Closes the oval cylinder of a pneumatic gripper, directly under the robot's adapter. Datum: piston axis; z from the finger faces, ports towards -Y.

- Housing recess: floor z 82, open at y ±50. Half-width 56.5, waisted to 54 within y ±24, with bulges of radius 43.6 about (±20, 0).
- Bore mouth: oval 117 x 77.
- M6 threads at (±48, -36) and (±45, 39).
- Adapter face: z 91, bolted to the housing. It must not load the cover.
- Air: 5 mm passages at (±38, -41), each going on to the adapter through an M5 port with a 5 x 1.5 O-ring. The left one also feeds the bore; the right one must stay sealed from it.
- Nitrile gasket, 2 thick and 2.5 wide, round the mouth, with an ear at each air passage: radius 5 at the left one, open to the bore; radius 6 with a 6 mm hole at the right one, which it seals off.
- Piston hub: 46 mm, up to z 84.1.
- Switches, 4 mm, drop in at (±2.8, ±44.3).
- 8 bar; 1,000 a year. Service staff must not be able to fit it wrongly.

At 8 bar the air lifts the cover with about 6,200 N, or 1.6 kN a screw. A plate of 7075-T6 carries that; it is milled in two set-ups and hard anodised.

It is 8.7 mm thick, so its top lies 0.3 mm below the adapter. That leaves room to bow without taking the adapter's load. Low-head M6 screws sink into 4.2 mm counterbores. The two end bulges fit the recess within 0.1 mm and locate the cover, and the unlike front and rear screws allow only one way round.

The gasket's groove is 1.5 mm deep and 4 wide. It squeezes the 2 mm sheet by a quarter, and its outer wall backs the rubber against the pressure. Only the right ear has 1 mm of room there, so that it can spread when squeezed and leave its hole open. A 48 mm pocket clears the hub and leaves 6.2 mm of plate. A groove 5 mm wide and 3 deep leads the left passage into the bore.

Notches 22 mm wide, cut in as far as y ±42, let the switches in.

The part in FreeCAD (millimetres):

```python
"""Cylinder cover."""

import math
import FreeCAD as App
import Part
from FreeCAD import Vector

CLEARANCE = {3: 3.4, 6: 6.6, 10: 11}
EDGE = 0.3
WIDTH = 100
HEIGHT = 91
NECK_L = 154
BORE_L = 115
BORE_W = 75
STROKE = 25
ROD_GUIDE_L = 11
BORE_LEAD = 1
OVAL_SPAN = BORE_L - BORE_W
MOUTH_W = BORE_W + 2 * BORE_LEAD
COVER_L = 112
COVER_RECESS = 9
COVER_SET_BACK = 0.3
COVER_SUNK = 0.3  # the adapter bears on the housing; the cover carries only air, and bows 0.16 at 8 bar
NOTCH_W, NOTCH_DEPTH, NOTCH_R = 22, 8, 7
BULGE_R, BULGE_BLEND, WAIST, WAIST_Y = 43.5, 10, 2.5, 24
FRONT_SCREW, REAR_SCREW = (48, -36), (45, 39)  # unlike, so that the cover goes on one way only
COVER_BORE_D, COVER_BORE_DEPTH = 11, 4.2  # for DIN 7984 M6
GASKET_W = 2.5
GASKET_GROOVE_W, GASKET_GROOVE_DEPTH = 4, 1.5  # the gasket lies snug against the outer wall, which backs it
EAR_A_R, EAR_B_R = 5, 7  # unlike, so that the gasket goes in one way only
EAR_BLEND = 3
COVER_Z, COVER_TOP_Z = HEIGHT - COVER_RECESS, HEIGHT - COVER_SUNK
COVER_T = COVER_TOP_Z - COVER_Z
GASKET_OUTER_W = MOUTH_W + 2 * GASKET_W
PASSAGE_X = 38
PASSAGE_Y = -41
AIR_GROOVE_W, AIR_GROOVE_DEPTH, AIR_GROOVE_L = 5, 3, 14
DIRECT_SEAT_D = 8.2
DIRECT_SEAT_DEPTH = 0.9
MOUNT_Y = 35
JAW_STEP_Z = 2.6
WEDGE_H = 14
WEDGE_TOP_Z = JAW_STEP_Z + STROKE
WEDGE_BASE_Z = WEDGE_TOP_Z + WEDGE_H  # with the gripper closed, the wedge on the piston's rod stops here in the housing, which sets the hub's height
BOSS_Z = WEDGE_BASE_Z + ROD_GUIDE_L
ROD_END_Z = BOSS_Z + STROKE
HUB_GAP = 0.4
HUB_T = 6.5
HUB_POCKET_D = 48
HUB_Z = ROD_END_Z + HUB_T
HUB_POCKET_DEPTH = HUB_Z + HUB_GAP - COVER_Z
SIDES = (1, -1)
UP = Vector(0, 0, 1)
COVER_SCREWS = [(s * x, y) for s in SIDES for x, y in (FRONT_SCREW, REAR_SCREW)]
PASSAGE_A, PASSAGE_B = (-PASSAGE_X, PASSAGE_Y), (PASSAGE_X, PASSAGE_Y)
EARS = [(PASSAGE_A, EAR_A_R), (PASSAGE_B, EAR_B_R)]
PASSAGE_ANGLE = math.degrees(math.atan2(PASSAGE_Y, PASSAGE_X - OVAL_SPAN / 2))
PASSAGE_R = math.hypot(PASSAGE_Y, PASSAGE_X - OVAL_SPAN / 2)


def toward_passage(radius, side=1):
    """The point at this radius from the centre of the bore's round end, on the line to that side's air passage."""
    angle = math.radians(PASSAGE_ANGLE)
    return side * (OVAL_SPAN / 2 + radius * math.cos(angle)), radius * math.sin(angle)


def slot(start, end, width, height):
    """A round-ended bar on the cover's inner face, between these centres of its ends."""
    a, b = Vector(start[0], start[1], COVER_Z), Vector(end[0], end[1], COVER_Z)
    along = (b - a).normalize() * (width / 2)
    side = Vector(-along.y, along.x, 0)
    outline = [
        Part.LineSegment(a - side, b - side),
        Part.Arc(b - side, b + along, b + side),
        Part.LineSegment(b + side, a + side),
        Part.Arc(a + side, a - along, a - side),
    ]
    return Part.Face(Part.Wire([c.toShape() for c in outline])).extrude(UP * height)


def oval(width, height):
    return slot((-OVAL_SPAN / 2, 0), (OVAL_SPAN / 2, 0), width, height)


def upright_edges(shape):
    return [e for e in shape.Edges if e.BoundBox.ZLength > 1]


def cover_blank():
    """The cover's plan, waisted at the mounting holes and bulged round the bore."""
    end = COVER_L / 2
    half = [(end, -WIDTH / 2), (end - WAIST, -WAIST_Y), (end - WAIST, WAIST_Y), (end, WIDTH / 2)]
    points = [Vector(x, y, COVER_Z) for x, y in half + [(-x, -y) for x, y in half]]
    plate = Part.Face(Part.makePolygon(points + points[:1])).extrude(UP * COVER_T)
    blank = plate.fuse(oval(2 * BULGE_R, COVER_T)).removeSplitter()
    corners = [e for e in upright_edges(blank) if 1 < abs(e.CenterOfMass.y) < MOUNT_Y]
    return blank.makeFillet(BULGE_BLEND, corners)


def notched_cover_blank():
    width = WIDTH - 2 * COVER_SET_BACK
    blank = cover_blank().common(Part.makeBox(NECK_L, width, COVER_T, Vector(-NECK_L / 2, -width / 2, COVER_Z)))
    for y in (WIDTH / 2, -WIDTH / 2):
        notch = Part.makeBox(NOTCH_W, 2 * NOTCH_DEPTH, COVER_T, Vector(-NOTCH_W / 2, y - NOTCH_DEPTH, COVER_Z))
        blank = blank.cut(notch.makeFillet(NOTCH_R, upright_edges(notch)))
    return blank.removeSplitter()


def gasket_groove():
    """An oval ring with an ear at each air passage."""
    outer = oval(GASKET_OUTER_W, GASKET_GROOVE_DEPTH)
    for (x, y), radius in EARS:
        ear = Part.makeCylinder(radius, GASKET_GROOVE_DEPTH, Vector(x, y, COVER_Z))
        ear.rotate(Vector(x, y, COVER_Z), UP, 90)  # keeps the seam inside the oval
        outer = outer.fuse(ear)
    outer = outer.removeSplitter()
    corners = [
        e for e in upright_edges(outer)
        if any(math.hypot(e.CenterOfMass.x - x, e.CenterOfMass.y - y) < radius + 1 for (x, y), radius in EARS)
    ]
    outer = outer.makeFillet(EAR_BLEND, corners)
    return outer.cut(oval(GASKET_OUTER_W - 2 * GASKET_GROOVE_W, GASKET_GROOVE_DEPTH))


def air_groove():
    """The way from passage A into the bore, through cover and gasket."""
    return slot(toward_passage(PASSAGE_R - AIR_GROOVE_L, -1), PASSAGE_A, AIR_GROOVE_W, AIR_GROOVE_DEPTH)


part = notched_cover_blank()
part = part.makeChamfer(EDGE, [e for e in part.Edges if e.BoundBox.ZLength < 0.01])

# Inner face: gasket groove, room for the piston's hub, and the groove that lets air A into the bore
part = part.cut(gasket_groove())
part = part.cut(Part.makeCylinder(HUB_POCKET_D / 2, HUB_POCKET_DEPTH, Vector(0, 0, COVER_Z)))
part = part.cut(air_groove())

# Direct ports and screw holes
for x, y in (PASSAGE_A, PASSAGE_B):
    part = part.cut(Part.makeCylinder(5 / 2, COVER_T, Vector(x, y, COVER_Z)))
    part = part.cut(Part.makeCylinder(DIRECT_SEAT_D / 2, DIRECT_SEAT_DEPTH, Vector(x, y, COVER_TOP_Z - DIRECT_SEAT_DEPTH)))
for x, y in COVER_SCREWS:
    part = part.cut(Part.makeCylinder(CLEARANCE[6] / 2, COVER_T, Vector(x, y, COVER_Z)))
    part = part.cut(Part.makeCylinder(COVER_BORE_D / 2, COVER_BORE_DEPTH, Vector(x, y, COVER_TOP_Z - COVER_BORE_DEPTH)))

result = part.removeSplitter()
Part.show(result)
```
